A robot's fingertip feels by letting small magnets sink toward magnetic sensor chips. This part is the soft gripping face that carries the magnets. Datum: the finger's middle joint, z toward the tip.

- Bonds to a flat plastic face that reaches to about z 41.4 and is about 11 mm wide near the joint and 9.6 mm at z 35.
- A circuit board lies flush in that face. Its two chips are at z 31.5 and 37.2 on the centre line; allow 1.5 mm of height for them.
- One magnet over each chip, 1.5 mm across and 0.8 mm thick, bonded in.
- At the full 4 N grip the magnets sink an estimated 0.7 mm and must not touch the chips.
- It wears in use and is renewed with its tip. 800 a year, dry rooms.

Soft, grippy and bondable points to nitrile rubber of 40 Shore A; silicone would not take the glue. It is pressed in a mould, with every pocket open to the flat back so that it strips off the core.

The pad is 39 mm long and 11 mm wide at most. It thickens from 3.4 mm near the joint to 4.6 mm at z = 30, where it grips and where the sensors need depth.

Behind the two magnets lies one common gap, 9.5 mm long, 4.2 mm wide and 2.4 mm deep. Less 1.5 mm for the chips, each magnet has 0.9 mm to travel, against 0.7 mm at full grip. The magnets sit flush in pockets 0.8 mm deep, with at least 0.9 mm of rubber in front of them.

The part in CadQuery (millimetres):

```python
"""Finger pad."""

import math
import cadquery as cq

PAD_MAGNET_D = 1.5
MAGNET_H = 0.8
PAD_SEAT = -3.3
TOUCH_END = 1.9
TOUCH_CHIPS, CHIP_ROOM, CHIP_ROOM_W = (31.5, 37.2), 2.4, 4.2  # the magnets stay clear of the chips at full grip
FINGER_PAD = [(6.5, 5.5, -6.7, 0, 2.8, 2, PAD_SEAT), (18, 5.35, -7.3, 0, 2.6, 2, PAD_SEAT), (30, 5.3, -7.9, 0, 2.5, 2, PAD_SEAT), (36, 4.85, -7.7, 0, 2.4, 2, PAD_SEAT)]
PAD_FROM, TIP_L = 2.9, 42


def section(z, half, front, power, mid):
    """A skin's outline at z, with a flat back. Fullness 2 is an ellipse, 6 nearly square."""
    count, depth = 16, front - mid
    turns = [k * math.pi / 400 for k in range(401)]
    fine = [cq.Vector(half * math.copysign(abs(math.cos(t)) ** (2 / power), math.cos(t)), mid + depth * (math.sin(t) ** (2 / power) if 0 < k < 400 else 0), z) for k, t in enumerate(turns)]
    run = [0]
    for a, b in zip(fine, fine[1:]):
        run.append(run[-1] + (b - a).Length)
    points, i = [fine[0]], 0
    for k in range(1, count):
        s = run[-1] * k / count
        while run[i + 1] <= s:
            i += 1
        points.append(fine[i] + (fine[i + 1] - fine[i]) * ((s - run[i]) / (run[i + 1] - run[i])))
    points.append(fine[-1])
    ways = [cq.Vector(0, math.copysign(run[-1] / count, way * depth), 0) for way in (1, -1)]
    curve = cq.Edge.makeSpline(points, tangents=ways, parameters=list(range(count + 1)), scale=False)
    back = cq.Edge.makeLine(cq.Vector(-half, mid, z), cq.Vector(half, mid, z))
    return cq.Wire.assembleEdges([curve, back])


def dome(row, to):
    """Rows that close a skin from this row to a round end at z = to."""
    z, half, front, back, n_front, n_back, mid = row
    rows = [(z + (to - z) * math.sqrt(1 - f * f), half * f, mid + (front - mid) * f, mid + (back - mid) * f, n_front, n_back, mid) for f in (0.94, 0.85, 0.72, 0.56, 0.4, 0.25, 0.12)]
    return rows if to > z else rows[::-1]


def even(rows, count):
    """Rows at even steps, on curves that pass through the given ones and never overshoot them."""
    steps = [math.hypot(b[0] - a[0], max(abs(v - u) for u, v in zip(a[1:4], b[1:4]))) for a, b in zip(rows, rows[1:])]
    rates = [[(v - u) / h for u, v in zip(a, b)] for a, b, h in zip(rows, rows[1:], steps)]
    slopes = [rates[0], *([2 * p * q / (p + q) if p * q > 0 else 0 for p, q in zip(a, b)] for a, b in zip(rates, rates[1:])), rates[-1]]
    out = []
    for i in range(count):
        s, k = i * sum(steps) / (count - 1), 0
        while k < len(steps) - 1 and s > steps[k]:
            s, k = s - steps[k], k + 1
        t, h = s / steps[k], steps[k]
        out.append([(1 + 2 * t) * (1 - t) ** 2 * a + t * (1 - t) ** 2 * h * p + t * t * (3 - 2 * t) * b + t * t * (t - 1) * h * q for a, b, p, q in zip(rows[k], rows[k + 1], slopes[k], slopes[k + 1])])
    return out


def skin(rows, count=12):
    """A smooth solid along z through the rows."""
    return cq.Solid.makeLoft([section(z, half, front, n_front, mid) for z, half, front, _, n_front, _, mid in even(rows, count)])


def sensor_room(seat, chips):
    """In a pad: the air gap over the chips, and a pocket for the magnet over each."""
    low, high = chips
    above = cq.Workplane("XZ", origin=(0, seat + 1, 0))
    gap = (
        above.center(0, (low + high) / 2)
        .rect(CHIP_ROOM_W, high - low + 2 * TOUCH_END)
        .extrude(1 + CHIP_ROOM)
        .edges("|Y")
        .fillet(1.2)
    )
    pockets = (
        above.pushPoints([(0, z) for z in chips])
        .circle(PAD_MAGNET_D / 2)
        .extrude(1 + CHIP_ROOM + MAGNET_H)
    )
    return gap.union(pockets)


def finger_pad_body():
    return skin(dome(FINGER_PAD[0], PAD_FROM) + FINGER_PAD + dome(FINGER_PAD[-1], TIP_L), count=36)


result = cq.Workplane(obj=finger_pad_body()).cut(sensor_room(PAD_SEAT, TOUCH_CHIPS))
```
